Design the fixed, flexing gear of a strain wave reducer: 100 external teeth, 1,500 a year. Heights are in mm from its clamped lower face.
- It is clamped in an 80 bore, under a bearing ring of 61 bore, by M3 screws on a 74 circle: twelve from 0°, four from 15°. A 2.5 dowel stands at 225°.
- A turning ring, 45.5 inside, starts at height 2.5.
- A 40 mm neck stands inside, up to 5.5.
- A flexible bearing, 41.72 outside and 6.16 wide, enters from the top. Its balls run at 21 and push the gear 0.4 out and in, twice a turn, at 3,500 rpm.
- Mating gear: 102 internal teeth, module 0.4, 20°, shift 4.5, tips 43.6, roots 44.65, from 17 to 25.5.
- Torque 33 N m at each start and stop, with 60 N of thrust either way. Greased.

The clamp lies outside the barrel and the neck inside it, so the piece is a hat: brim, thin diaphragm, toothed barrel. It is turned from bar sold at 30 to 36 HRC and never heated again, since heat would warp the thin wall. The teeth are hobbed.

The barrel is 0.2 thick; 33 N m shears it by 60 MPa. Tips at 43.7 engage by 0.45 on the long axis and clear by 0.35 on the short one. Bent, the barrel slopes 0.4 / 19 = 0.021 a mm, so the gaps deepen toward the open end and the flanks bear along the face.

The diaphragm takes wave, torque and thrust. It is about 0.32 thick in the knee, 0.13 at the waist and 0.25 near the brim, and its top lies 0.5 under the turning ring. Its estimated stress swing nearly equals the steel's endurance, so it must be fatigue tested. A 0.15 lead-in at the mouth helps the oval bearing to enter.

CAD program (build123d, mm):

```python
"""Flexspline. Round, as it is cut. Fitted, the oval bearing springs the teeth 0.4 out into mesh on its long axis, and 0.4 in, out of mesh, on its short one."""

import math
from build123d import *

LEAD = 0.3
SLIP = 0.01  # the brim is h6 in its 80 bore, and is drawn in the middle of that band
FRAME_PCD, FRAME_HOLES, FRAME_HOLE = 74, 12, 3.5  # through the brim, for the twelve M3 screws from 0°
HOLD_SCREWS, HOLD_ANGLE = 4, 15  # the other four M3 screws, each midway between two of the twelve
DOWEL_ANGLE = 225
DOWEL_HOLE = 2.6
RING_D = 80
MODULE, PRESSURE_ANGLE, SHIFT = 0.4, 20, 4.5
FLEX_TEETH = 100
FLEX_TIP_D, FLEX_FACE, ROOT_ROUND = 43.7, 8.5, 0.08
SLOPE_IN, SLOPE_OUT = 0.021, 0.03
FLEX_BORE, FLEX_WALL, FLEX_H = 41.72, 0.2, 25
BRIM_BORE, BRIM_H = 63, 2
KNEE_T, DIAPHRAGM, ROOT_T = 0.4, 0.12, 0.28  # its thickness at the bore, at the waist and at the brim, to the corners of the underside's two tapers
DIAPHRAGM_D = 53  # the waist; both tapers stay under the 3 degrees that a boring bar clears
KNEE_R, KNEE_INSIDE_R, BLEND_R, BRIM_R = 2, 2.1, 15, 0.8  # where it meets the barrel, outside and inside, at the waist, and where it meets the brim
TOOTH_RAMP = 1.5  # the toothed band runs out into the barrel over this length
MOUTH, MOUTH_L = 0.15, 0.6  # the lead-in on which the oval bearing's corner spreads the round barrel
WAVE_SUNK = 4  # its balls run this far inside the flexspline's open end
END_D = FLEX_TIP_D - 2 * SLOPE_OUT * WAVE_SUNK  # the flexspline's tips at its open end


def polar(radius, angle):
    return radius * math.cos(math.radians(angle)), radius * math.sin(math.radians(angle))


def circle_of(pcd, count, start=0):
    return [polar(pcd / 2, start + k * 360 / count) for k in range(count)]


FRAME_POINTS = circle_of(FRAME_PCD, FRAME_HOLES)
BRIM_SCREW_POINTS = circle_of(FRAME_PCD, HOLD_SCREWS, HOLD_ANGLE)
FRAME_DOWEL = polar(FRAME_PCD / 2, DOWEL_ANGLE)


def flank_angle(d, teeth, shift):
    """Half the angle that a flexspline's tooth, or a circular spline's gap, spans at diameter d."""
    alpha = math.radians(PRESSURE_ANGLE)
    there = math.acos(MODULE * teeth * math.cos(alpha) / d)
    involute = lambda a: math.tan(a) - a
    return math.degrees((math.pi / 2 + 2 * shift * math.tan(alpha)) / teeth + involute(alpha) - involute(there))


def shift_at(z):
    """The profile shift of the flexspline's teeth at the height z over its brim's face."""
    past_balls = z - (FLEX_H - WAVE_SUNK)
    return SHIFT - past_balls * (SLOPE_OUT if past_balls > 0 else SLOPE_IN) / MODULE


def tooth_gap(z):
    """The section at the height z of one gap between the flexspline's teeth, on +x."""
    shift = shift_at(z)
    root_d = MODULE * (FLEX_TEETH + 2 * shift - 2.5)
    low, high = root_d + 2 * ROOT_ROUND, FLEX_TIP_D + MODULE / 8
    flank = [(d / 2, 180 / FLEX_TEETH - flank_angle(d, FLEX_TEETH, shift)) for d in (low, (low + high) / 2, high)]
    with BuildLine(mode=Mode.PRIVATE) as gap:
        left = ThreePointArc(*[polar(r, a) for r, a in flank])
        right = ThreePointArc(*[polar(r, -a) for r, a in flank])
        ThreePointArc(left @ 0, (root_d / 2, 0), right @ 0)
        Line(left @ 1, right @ 1)
    return Pos(0, 0, z) * Face(gap.wire())


barrel_d = FLEX_BORE + 2 * FLEX_WALL
knee, waist, root = (FLEX_BORE, BRIM_H - KNEE_T), (DIAPHRAGM_D, BRIM_H - DIAPHRAGM), (BRIM_BORE, BRIM_H - ROOT_T)
band, balls = FLEX_H - FLEX_FACE, FLEX_H - WAVE_SUNK
with BuildPart() as gap:
    loft([tooth_gap(z) for z in (band - TOOTH_RAMP, balls, FLEX_H + LEAD)], ruled=True)
with BuildPart() as flexspline:
    with BuildSketch(Plane.XZ) as section:
        Polygon(*[(d / 2, z) for d, z in [
            (BRIM_BORE, 0), (RING_D - SLIP, 0), (RING_D - SLIP, BRIM_H), (barrel_d, BRIM_H), (barrel_d, band - TOOTH_RAMP),
            (FLEX_TIP_D, band), (FLEX_TIP_D, balls), (END_D, FLEX_H), (FLEX_BORE + 2 * MOUTH, FLEX_H), (FLEX_BORE, FLEX_H - MOUTH_L),
            knee, waist, root]], align=None)
        corner = lambda d, z: section.vertices().sort_by_distance((d / 2, z, 0))[0]
        fillet(corner(barrel_d, BRIM_H), KNEE_R)
        fillet(corner(*knee), KNEE_INSIDE_R)
        fillet(corner(*waist), BLEND_R)
        fillet(corner(*root), BRIM_R)
        chamfer([corner(BRIM_BORE, 0), corner(RING_D, 0), corner(RING_D, BRIM_H), corner(END_D, FLEX_H)], LEAD)
    revolve(axis=Axis.Z)
    with PolarLocations(0, FLEX_TEETH):  # a gap lies on +x
        add(gap.part, mode=Mode.SUBTRACT)
    with Locations(*FRAME_POINTS, *BRIM_SCREW_POINTS):
        Hole(FRAME_HOLE / 2)
    with Locations(FRAME_DOWEL):
        Hole(DOWEL_HOLE / 2)

result = flexspline.part
```
